Behind this door in a cleaning robot's left flank lies the litter drawer, which shop staff empty daily without tools. Distances are ahead of the drive wheel's axle; heights are above the floor.

- The opening's front edge is at 225.6 mm and its top edge at 120.6 mm. Its top corners are rounded, to 12.6 mm at the front and to 8.6 mm where the slope begins. The upper rear corner slopes down at 45 degrees from 70 mm ahead, until it meets the wheel arch.
- The arch has a radius of 68 mm about the axle, which is 65 mm high, and runs straight down below that. The opening is open at the bottom, at 34 mm.
- Continue the body's outer skin: a side that is flat up to 178 mm ahead, leans in by 1 degree from there, and from 210 mm rounds into an 85 mm corner at the front. The body's wall is 2.5 mm thick.
- Two 8 mm magnets in the body, 160 and 81 mm ahead and 101 mm high, have their faces 4.2 mm under the skin. Matching magnets are 2.5 mm thick. Each of the body's magnets sits in a tab 14 mm wide; round its face a collar, 8.6 mm inside and 12 mm outside, stands 1.4 mm out to take the door's magnet.
- A 50 N knock low on the door mustn't throw it off.
- Wet floors. Quantity: 2,000 a year.

Both catches sit near the top edge. A knock low down would tip the door about them and swing its top outward, off the magnets. So the top edge gets two tongues, 14 mm wide and 5 mm high, that hook 0.2 mm behind the body's wall. To open, the door is pulled off its magnets at the bottom and dropped out of its hooks, with no tool.

The leaf is a 2.5 mm shell of PC-ABS that continues the body's skin, with a 0.6 mm seam at the front and top. Its rear edge is cut to the wheel arch.

The magnets sink 0.8 mm into the back of the wall. That locates them for gluing, leaves 1.7 mm of plastic in front, and brings their faces to the 4.2 mm at which the body's magnets wait. The 1.7 mm that stands out of the wall sits in the body's collars, so the door can't slide down off its hooks. The tongues stand clear of both catches. Injection moulding forms skin, hooks and pockets together.

CAD program (build123d, mm):

```python
"""Left sweep door, where it sits in the robot: x runs to the robot's left from its middle, y rearward, z up from the floor. The drive wheel's axle is at y = 50."""

import math
from functools import cache
from build123d import *

WALL = 2.5
DRAFT = math.tan(math.radians(1))
MAGNET_D = 8
MAGNET_SINK = 0.8
HALF_W = 187
BUMPER_FRONT = -250
REAR = 240
FRONT_R, FRONT_CORNER, REAR_CORNER = 900, 85, 40
FLANK_Y = (-128, 120)  # the flanks are straight between these, and fall away by the draft beyond
BUMPER_Z = (34, 139)
ARCH_R = 68
SWEEP_DOOR = [(-175, BUMPER_Z[0]), (-175, 120, 12), (-20, 120, 8), (12, 88), (12, BUMPER_Z[0])]
SWEEP_MAGNETS = [(-110, 101), (-31, 101)]
SWEEP_TONGUES = [(-146, -132), (-98, -84)]
TONGUE_H = 5
AXLE_Y = 50
WHEEL_R = 65
X, Y, Z = Vector(1, 0, 0), Vector(0, 1, 0), Vector(0, 0, 1)
ADD, CUT, KEEP = Mode.ADD, Mode.SUBTRACT, Mode.INTERSECT


def plane_at(axis, at):
    """The sketch plane across an axis: (y, z) across x, (x, z) across y, (x, y) across z."""
    return {"x": Plane.YZ.offset(at), "y": Plane.XZ.offset(-at), "z": Plane.XY.offset(at)}[axis]


def radius_of(corner):
    return corner[2] if len(corner) > 2 else 0


def sketch(plane, corners):
    """A closed outline through corners (u, v), or (u, v, radius) where they are rounded."""
    points, ends = [Vector(c[0], c[1]) for c in corners], []
    for k, p in enumerate(points):
        a, b, r = (points[k - 1] - p).normalized(), (points[(k + 1) % len(points)] - p).normalized(), radius_of(corners[k])
        half = math.acos(max(-1, min(1, a.dot(b)))) / 2
        ends.append((p + a * r / math.tan(half), p + (a + b).normalized() * (r / math.sin(half) - r), p + b * r / math.tan(half)) if r else (p,))
    edges = []
    for here, after in zip(ends, ends[1:] + ends[:1]):
        if len(here) == 3:
            edges.append(Edge.make_three_point_arc(*map(plane.from_local_coords, here)))
        if (after[0] - here[-1]).length > 1e-6:
            edges.append(Edge.make_line(plane.from_local_coords(here[-1]), plane.from_local_coords(after[0])))
    return Face(Wire(edges))


def mitres(path, closed):
    """At each corner: the step that moves both its sides 1 mm to the left, and the way it turns."""
    points, out = [Vector(c[0], c[1]) for c in path], []
    for k, p in enumerate(points):
        a = (p - points[k - 1]).normalized() if closed or k else None
        b = (points[(k + 1) % len(points)] - p).normalized() if closed or k < len(points) - 1 else None
        a, b = b if a is None else a, a if b is None else b
        out.append((p, Z.cross(a + b) / (1 + a.dot(b)), a.cross(b).Z))
    return out


def grown(corners, by):
    """The outline moved outward."""
    way = math.copysign(1, sum(a[0] * b[1] - a[1] * b[0] for a, b in zip(corners, corners[1:] + corners[:1])))
    moved = [(p - step * by * way, radius_of(c), by * math.copysign(1, turn * way)) for c, (p, step, turn) in zip(corners, mitres(corners, True))]
    return [(p.X, p.Y, max(r + more, 0.3) if r else 0) for p, r, more in moved]


def rect(u0, u1, v0, v1, r=0):
    return [(u0, v0, r), (u1, v0, r), (u1, v1, r), (u0, v1, r)]


def prism(axis, corners, a, b, flare=0):
    """An outline extruded along an axis from a to b, where it has grown by flare."""
    if flare:
        return blend(axis, corners, a, grown(corners, flare), b)
    return Solid.extrude(sketch(plane_at(axis, a), corners), {"x": X, "y": Y, "z": Z}[axis] * (b - a))


def blend(axis, first, a, second, b):
    return Solid.make_loft([sketch(plane_at(axis, at), corners).outer_wire() for corners, at in ((first, a), (second, b))], ruled=True)


def block(x=(-400, 400), y=(-400, 400), z=(-50, 1300)):
    return prism("z", rect(*sorted(x), *sorted(y)), *sorted(z))


def peg(at, way, length, d, end_d=None):
    """A cylinder or cone from a point along a direction."""
    plane = Plane(origin=at, z_dir=way)
    return Solid.make_cone(d / 2, end_d / 2, length, plane) if end_d and end_d != d else Solid.make_cylinder(d / 2, length, plane)


def pad(axis, corners, a, b, mode=ADD, flare=0):
    add(prism(axis, corners, a, b, flare), mode=mode)


def holes(seats, d, depth=8, start=0):
    """Holes under screw seats (point, outward direction), from start below the head."""
    add([peg(Vector(p) - out * start, -out, depth, d) for p, out in seats], mode=CUT)


def handed(part, side):
    return part if side > 0 else mirror(part, about=Plane.YZ)


def flank(y):
    """Half the body's width at y."""
    return HALF_W - DRAFT * max(y - FLANK_Y[1], 0)


def plan(inset, front, z, rear=REAR, corner=REAR_CORNER):
    """The body seen from above, inset from its skin."""
    w, bow = HALF_W - inset, FRONT_R - inset
    front_x, rear_x = w - DRAFT * (FLANK_Y[0] - front - 20), w - DRAFT * (rear - inset - FLANK_Y[1])
    front_y = front + FRONT_R - math.sqrt(bow**2 - front_x**2)
    side = [(front_x, front_y), (w, FLANK_Y[0]), (w, FLANK_Y[1]), (rear_x, rear - inset)]
    with BuildSketch(Plane.XY.offset(z)) as outline:
        with BuildLine():
            Polyline(*side, *[(-x, y) for x, y in side[::-1]])
            ThreePointArc((-front_x, front_y), (0, front + inset), (front_x, front_y))
        make_face()
        fillet(outline.vertices().group_by(Axis.Y)[-1], corner - inset)
        fillet(outline.vertices().group_by(Axis.Y)[0], FRONT_CORNER - inset)
    return outline.sketch.face()


@cache
def lower_hull(inset):
    return Solid.extrude(plan(inset, BUMPER_FRONT, 0), Z * 260)


def wheel_arch():
    return prism("x", rect(AXLE_Y - ARCH_R, AXLE_Y + ARCH_R, -ARCH_R - 20, WHEEL_R + ARCH_R, ARCH_R), 100, 200)


outline = SWEEP_DOOR
magnets = SWEEP_MAGNETS
tongues = SWEEP_TONGUES
side = 1

top = outline[1][1]
with BuildPart() as leaf:
    add(lower_hull(0))
    pad("x", outline, 150, 200, KEEP)
    add([lower_hull(WALL), wheel_arch()], mode=CUT)
    for span in tongues:  # they hook behind the edge above, so that a push from outside can't tip the door off its magnets
        add([(lower_hull(inset) & block((150, 200), span, (top - 5, high))) - lower_hull(WALL + 2.2) for inset, high in ((WALL - 0.5, top), (WALL + 0.2, top + TONGUE_H))])
    holes([((flank(y) - WALL - 1, y, z), -X) for y, z in magnets], MAGNET_D + 0.1, MAGNET_SINK + 1)

result = handed(leaf.part, side)
```
